- Product: a self-retracting lifeline. This part stores 7 m of 4.8 mm wire rope and houses the rewind spring. Depths z are from the middle of the rope space.
- Turns on two bushes, 22 mm outside and 12 long, between a thrust washer at z = -20 and a 1.5 mm lid under the frame at z = 45.
- A pawl plate, 127 mm across, closes the rope space at z = -15.5. Two M10 pawl pivots screw in at (±29, 0), and M4 stop screws at (16.5, -13.5) and opposite.
- Rope end: a swaged stop, 12 x 14 mm. About 1 m further on, a reserve stop, 9 x 10 mm, is swaged on the rope; it lies on the hub in the first layer, at z = 8, and in normal use keeps that metre on the drum.
- Spring: 6 m of 0.4 x 24 mm strip, hooked at its outer end; it needs a 110 mm cup.
- Fixed neighbours: a nut head 62 mm above the axis, within z = ±12.7; a guard wall at 64.6 mm radius.
- Loads: 170 N m through one pivot; 13.3 kN on the rope's end with all rope off, when the drum is free to turn.
- Outdoors; 20,000 a year.

Seven metres must lie under the nut head. On a 74 mm hub, 31 mm wide, four layers of six turns hold 7.03 m and end at 56.2 mm radius, 5.8 mm below the nut. The reserve stop lies on a flat, but its ends still reach 44.6 mm radius; the three layers over it end at 59 mm, 3 mm below the nut. The 127 mm flange stands outside the nut's width.

Hub, flange and spring cup are one die casting in aluminium A380, with draft and ribbed, cored pockets. Only the bore and the threads are machined. The pivots' M10 holes are threaded 17.5 mm deep, because one pivot may carry the whole torque.

The rope's end lies in a bed 21.5 mm off the axis, with its stop against two cheeks. With all rope off, the drum turns until the pull points away from the axis, and the rope leaves the bed at a slant. Both walls therefore bend at 15 mm radius, and the outer one flares by 55°. The bed's floor is 5 mm thick, and the pocket behind it is cored from the spring's side. A slit in the cup's wall, which draft thins from 3 mm at its foot to 1.7 mm at its rim, takes the spring's hook.

CAD program (FreeCAD, mm):

```python
"""Drum."""

import math
import FreeCAD as App
import Part
from FreeCAD import Vector

ROPE_D = 4.8
HUB_R = 37
FLANGE_R = 63.5
GROOVE = 15.5
FLANGE_T = 3
BOSS_R = 14.5
CUP_R = 55
CUP_WALL = 3
CUP_TOP = 43.2
GATE_FLAT = 62
BUSH_D = 22
TAIL_Y = 21.5
TAIL_Z = 6.2 - GROOVE
TAIL_BEND = 15
STOP_X = 6
STOP_WALL = 5.5
FLARE_X, FLARE, BED_W, BED_Z, BED_R, BED_T = 15.5, 55, ROPE_D + 1.2, TAIL_Z + ROPE_D / 2 + 0.2, 2.5, 5
HUB_FLAT = HUB_R - 1.7
HUB_WALL, RIB_T, PIVOT_WEB, RIB_ANGLES = 4.2, 3.2, 4.6, (222, 270)
PIVOT_R = 29
PIVOT_THREAD = 17.5
PIVOT_M = 10
PIVOT_PITCH = 1.5
STOP_M = 4
STOP_THREAD = 10
PAWL_STOP = (16.5, -13.5)
BACK_Z = -40.5
LINING_T = 1.5
WEB_T = 3
PRESSURE_T = 3
DISC_SPRING_H = 2.95
TAB_T = 1
LOCKNUT_H = 6
THRUST_T = 1.5
RATCHET_Z = BACK_Z + LINING_T
PRESSURE_Z = RATCHET_Z + WEB_T + LINING_T
TAB_Z = PRESSURE_Z + PRESSURE_T + DISC_SPRING_H
THRUST_Z = TAB_Z + TAB_T + LOCKNUT_H
BOSS_Z = THRUST_Z + THRUST_T + 0.25

ORIGIN = Vector(0, 0, 0)
X_AXIS, Y_AXIS, Z_AXIS = Vector(1, 0, 0), Vector(0, 1, 0), Vector(0, 0, 1)


def around(radius, angle, about):
    return about[0] + radius * math.cos(math.radians(angle)), about[1] + radius * math.sin(math.radians(angle))


def opposite(point):
    return [point, (-point[0], -point[1])]


def upright(prism):
    """The upright edges of a prism that is 1 high."""
    return [edge for edge in prism.Edges if edge.BoundBox.ZLength > 0.5]


def outline(prism):
    """The outline of a prism's top."""
    return max(prism.Faces, key=lambda face: face.CenterOfMass.z).OuterWire


def rounded(corners):
    """A polygon whose corners (x, y, radius) are rounded."""
    points = [Vector(c[0], c[1], 0) for c in corners]
    prism = Part.Face(Part.makePolygon(points + points[:1])).extrude(Vector(0, 0, -1))
    for x, y, radius in (c for c in corners if len(c) > 2):
        corner = min(upright(prism), key=lambda e: math.hypot(e.CenterOfMass.x - x, e.CenterOfMass.y - y))
        prism = prism.makeFillet(radius, [corner])
    return outline(prism)


def turned(profile):
    """A profile of (radius, height) corners, revolved."""
    return Part.Face(rounded(profile)).rotated(ORIGIN, X_AXIS, 90).revolve(ORIGIN, Z_AXIS, 360)


def drafted(near, start, end, draft, radius=0):
    """An outline that stands at z = start and narrows toward z = end; with a negative draft it widens.
    The edges at z = end are rounded to the radius."""
    far = near.makeOffset2D(-abs(end - start) * math.tan(math.radians(draft)), join=2)
    solid = Part.makeLoft([near.translated(Vector(0, 0, start)), far.translated(Vector(0, 0, end))], True, True)
    if radius:
        solid = solid.makeFillet(radius, [e for e in solid.Edges if all(abs(v.Z - end) < 1e-4 for v in e.Vertexes)])
    return solid


def hub_plan():
    """The pockets between the hub's ribs, its screw bosses and the wall that the rope's end stop bears on; the first lies behind the rope's bed."""
    stop = math.degrees(math.atan2(PAWL_STOP[1], PAWL_STOP[0]))
    boss = PIVOT_M + 6
    round_end = Part.Arc(
        Vector(PIVOT_R, boss / 2, -1), Vector(PIVOT_R - boss / 2, 0, -1), Vector(PIVOT_R, -boss / 2, -1)
    ).toShape()
    sides = Part.makePolygon([
        Vector(PIVOT_R, -boss / 2, -1),
        Vector(HUB_R, -boss / 2, -1),
        Vector(HUB_R, boss / 2, -1),
        Vector(PIVOT_R, boss / 2, -1),
    ])
    pivot = Part.Face(Part.Wire([round_end, *sides.Edges])).extrude(Z_AXIS)
    walls = [
        Part.makeCylinder(BOSS_R + 0.1, 1, Vector(0, 0, -1)),
        pivot,
        pivot.rotated(ORIGIN, Z_AXIS, 180),
        Part.makeBox(2 * HUB_R, PIVOT_WEB, 1, Vector(-HUB_R, -PIVOT_WEB / 2, -1)),
    ]
    for angle in (stop, stop + 180):
        screw_boss = Part.makeCylinder(3.4, 1, Vector(math.hypot(*PAWL_STOP), 0, -1))
        walls.append(screw_boss.rotated(ORIGIN, Z_AXIS, angle))
    for angle in (stop, stop + 180, *RIB_ANGLES):
        rib = Part.makeBox(HUB_R, RIB_T, 1, Vector(0, -RIB_T / 2, -1))
        walls.append(rib.rotated(ORIGIN, Z_AXIS, angle))
    walls.append(Part.makeBox(STOP_WALL, HUB_R, 1, Vector(STOP_X + 0.2, 0, -1)))
    # a rib ties that wall to the barrel, in line with the rope
    walls.append(
        Part.makeBox(HUB_R, RIB_T, 1, Vector(STOP_X + 0.2 + STOP_WALL / 2, TAIL_Y - BED_W / 2 - RIB_T, -1))
    )
    plan = Part.makeCylinder(HUB_R - HUB_WALL, 1, Vector(0, 0, -1)).cut(walls)
    bed = Part.Vertex(FLARE_X, TAIL_Y, 0)
    pockets = sorted(plan.Solids, key=lambda pocket: pocket.distToShape(bed)[0])

    def sharp(p):  # the pivot bosses' sides run smoothly into their round ends
        return (round(abs(p.x), 3), round(abs(p.y), 3)) != (PIVOT_R, boss / 2)

    return [outline(p.makeFillet(1.6, [e for e in upright(p) if sharp(e.CenterOfMass)])) for p in pockets]


def hub_pockets():
    return [drafted(pocket, -GROOVE, GROOVE, 1.5, 0.6) for pocket in hub_plan()[1:]]


def bed_pocket():
    """Cored from the spring's side, so that the rope's bed and both its walls are solid."""
    return drafted(hub_plan()[0], GROOVE + FLANGE_T, BED_Z + BED_T, 1.5, 1)


def tail_slot():
    """The rope's bed, from its end stop out of the hub. The inner wall bends round into the barrel.
    The outer wall flares: with all the rope out, the drum turns until the pull points away from its axis."""
    half = BED_W / 2
    corner = (math.sqrt((HUB_R - 0.5) ** 2 - (TAIL_Y - half) ** 2), TAIL_Y - half)
    away = around(15, math.degrees(math.atan2(corner[1], corner[0])) - 90, corner)
    lip = (FLARE_X, TAIL_Y + half)
    plan = [(0, corner[1]), (*corner, TAIL_BEND), away, (HUB_R + 15, lip[1]), around(15, FLARE, lip), (*lip, TAIL_BEND), (0, lip[1])]
    return drafted(rounded(plan), -GROOVE - 1, BED_Z, 2, BED_R)


def drum_blank():
    """The drum without its holes."""
    face, lean, cup = GROOVE + FLANGE_T, math.tan(math.radians(2)), CUP_R + CUP_WALL
    section = [(0, BOSS_Z), (BOSS_R - 0.15, BOSS_Z), (BOSS_R, -GROOVE), (HUB_R - 0.6, -GROOVE), (HUB_R, GROOVE, 1), (FLANGE_R - 0.2, GROOVE, 1), (FLANGE_R, face),
               (cup, face, 1), (cup - 0.45, CUP_TOP), (CUP_R + (CUP_TOP - face) * lean, CUP_TOP), (CUP_R, face, 0.8), (0, face)]
    # where the casting's gate is trimmed
    gate = (
        Part.makeBox(10, 40, 5, Vector(-5, -20, 0))
        .rotated(ORIGIN, Y_AXIS, 91.5)
        .translated(Vector(GATE_FLAT, 0, face))
    )
    # a flat for the reserve stop
    corners = [(-HUB_FLAT, GROOVE - 2), (0.6 - HUB_FLAT, -GROOVE), (-HUB_R - 1, -GROOVE), (-HUB_R - 1, GROOVE - 1.5)]
    points = [Vector(-HUB_R, y, z) for y, z in corners]
    flat = Part.Face(Part.makePolygon(points + points[:1])).extrude(Vector(2 * HUB_R, 0, 0))
    slit = rounded([(CUP_R - 2, -3), (cup + 2, -3), (cup + 2, -0.9), (CUP_R - 2, -0.9)])  # the spring hooks round its edge
    return (
        turned(section)
        .rotated(ORIGIN, Z_AXIS, -2)  # the seam of the cup's faces falls in the slit
        .cut(hub_pockets())
        .cut(bed_pocket())
        .cut(tail_slot())
        .cut(gate)
        .cut(flat)
        .cut(drafted(slit, face, CUP_TOP + 1, -2))
    )


def bores(points, radius, depth):
    """Holes that rise from the hub's back."""
    return [Part.makeCylinder(radius, depth, Vector(x, y, -GROOVE)) for x, y in points]


drum = (
    drum_blank()
    .cut(Part.makeCylinder(BUSH_D / 2, 100, Vector(0, 0, -50)))
    .cut(bores(opposite((PIVOT_R, 0)), (PIVOT_M - PIVOT_PITCH) / 2, 2 * GROOVE + FLANGE_T))
    .cut(bores(opposite((PIVOT_R, 0)), PIVOT_M / 2, PIVOT_THREAD))
    .cut(bores(opposite(PAWL_STOP), 1.65, STOP_THREAD + 3))
    .cut(bores(opposite(PAWL_STOP), STOP_M / 2, STOP_THREAD))
)

result = drum
Part.show(result)
```
